Each of an oven door's two hinges holds two pins, welded into 8 mm holes in a 4 mm bracket: one is the pivot, and the other stops the open door. The pivot runs in a lined bush of 8 mm bore, 7.5 mm long, which starts at the bracket's face at the bottom hinge and 1.5 mm from it at the top, and takes about 80 N sideways while the door swings. The stop meets the door's face 21 mm from the axis, so 50 N at the door's handle, 543 mm from the axis, puts about 650 N on each of the two stops; the door's edge reaches it 1 to 2.5 mm from the bracket. The need is 6,000 a year.

One pin does both jobs, which keeps a single part number and one set-up on the lathe. I turn it from mild steel S235, which welds well to the bracket, and chrome it after welding.

The diameter is 7.92 mm, for 0.08 mm of play in the bush. The length of 16 mm fills the bracket's 4 mm and leaves 12 mm standing. The top bush ends 9 mm from the bracket, and the pin keeps its full diameter to 11 mm, so both bushes bear over their whole length.

The stop is the harder duty. Even with the 650 N at 11 mm from the bracket, the pin sees 650 x 11 / 48.8 mm³ = 147 MPa, below the yield of 235 MPa. The last millimetre tapers to 6.7 mm, to lead the pin into the bush when the door is hung.

The part in OpenSCAD (millimetres):

```openscad
// Hinge pin.

$fn = 96;

PIN_D = 8;
PIN_L = 16;
PIN_PLAY = 0.08;
HINGE_PIN = [
    [PIN_D - PIN_PLAY, 0],
    [PIN_D - PIN_PLAY, PIN_L - 1],
    [PIN_D - PIN_PLAY - 1.2, PIN_L]
];

// Solid of revolution from [diameter, z] pairs, closed along the axis.
module turned(outside) {
    rotate_extrude()
        polygon([
            [0, outside[0][1]],
            for (p = outside) [p[0] / 2, p[1]],
            [0, outside[len(outside) - 1][1]]
        ]);
}

turned(HINGE_PIN);
```
